- The innermost of three drive tubes in a robot's forearm; it takes a motor's torque to the wrist.
- Datum: the start of the rear stub's teeth. Two identical involute stubs, 29 teeth, module 0.5, 15.8 mm over the tips, have teeth at 0 to 24 and 611 to 635 mm.
- Each stub has a plain nose beyond its teeth, 13 mm across and 10 long, which points into the tube.
- It turns inside another tube with a 30 mm bore.
- Up to 45 N m either way and 2,970 rpm. No bearings of its own.
- The wrist is pushed on without sight of the stubs.
- Greased at the ends; 200 needed each year.

Speed settles the diameter rather than torque. At 25 mm outside and 13 inside, over 635 mm, the tube's first whirling speed is about 8,500 rpm, nearly three times what it runs at. It keeps 2.5 mm of air to the tube round it. Torque gives only about 18 MPa at the splined ends, and 0.6° of twist.

The tube floats on its splines, so small errors of line between motor and wrist do not bend it.

Each end is reamed to 14 mm for 40 mm, past the stub's nose, and the spline is cut there. A 19 mm funnel catches a nose that arrives up to 3 mm off centre, which matters because nobody can see it go in.

The form is that of drawn 42CrMo4 tube, so it is only sawn to length, reamed and splined, with no turning over its length.

CAD program (CadQuery, mm):

```python
"""Twist tube. z runs along it toward the wrist; the datum, where the rear stub's teeth start, is at z = 322."""

import math
import cadquery as cq

SPLINE_MODULE = 0.5
SPLINE_SHIFT = 0.3
SPLINE_PLAY = 0.02
SPLINE_NOSE = 10
DRILL_POINT = math.tan(math.radians(31))


def tooth_gap(teeth, module, backlash, shift=0, depth=2.4):
    """One flank of a tooth gap that is centred on +x, from the root to past the tip, as (r, angle)."""
    pitch_r, alpha = teeth * module / 2, math.radians(20)
    base, root = pitch_r * math.cos(alpha), pitch_r + (shift - 1.25) * module
    involute = lambda r: math.tan(math.acos(min(base / r, 1))) - math.acos(min(base / r, 1))
    half = ((math.pi - 4 * shift * math.tan(alpha)) * module + backlash) / 4 / pitch_r - involute(pitch_r)
    return [(r, half + involute(r)) for r in (root + module * depth * k / 4 for k in range(5))]


def spline_teeth(d):
    return round(d / SPLINE_MODULE) - 3


def spline_groove(d):
    """One flank of a groove in the hub, which takes the shaft's tooth on +x."""
    gap = tooth_gap(spline_teeth(d), SPLINE_MODULE, -SPLINE_PLAY, SPLINE_SHIFT, 2.5)
    return [(r, math.pi / spline_teeth(d) - angle) for r, angle in gap]


d, wall, start, end, spline, grip = 25, 6, 322, 957, 16, 24
TUBE_PLAY = 0.5

# Each end is reamed to the spline's minor diameter, and has a funnel for the stub's nose.
bore_r = d / 2 - wall
ream_r = (spline - 2) / 2
sink_r = (spline + 3) / 2
ream_depth = grip + SPLINE_NOSE + 6
mouth = [
    (sink_r, 0),
    (ream_r, sink_r - ream_r),
    (ream_r, ream_depth),
    (bore_r, ream_depth + (ream_r - bore_r) * DRILL_POINT),
]
profile = [(d / 2, start)]
profile += [(r, start + depth) for r, depth in mouth]
profile += [(r, end - depth) for r, depth in reversed(mouth)]
profile += [(d / 2, end)]

tube = cq.Workplane("XZ").polyline(profile).close().revolve(360, (0, 0, 0), (0, 1, 0))

# Equal grooves round z
side = spline_groove(spline)
left, right = ([(r * math.cos(a), way * r * math.sin(a)) for r, a in side] for way in (1, -1))
groove_length = grip + TUBE_PLAY
groove = (
    cq.Workplane("XY")
    .moveTo(*right[0])
    .spline(right[1:], includeCurrent=True)
    .lineTo(*left[-1])
    .spline(left[-2::-1], includeCurrent=True)
    .close()
    .extrude(groove_length)
)
grooves = cq.Workplane("XY").polarArray(0, 0, 360, spline_teeth(spline)).eachpoint(groove.val(), True)

result = (
    tube
    .cut(grooves.translate((0, 0, start)))
    .cut(grooves.translate((0, 0, end - groove_length)))
)
```
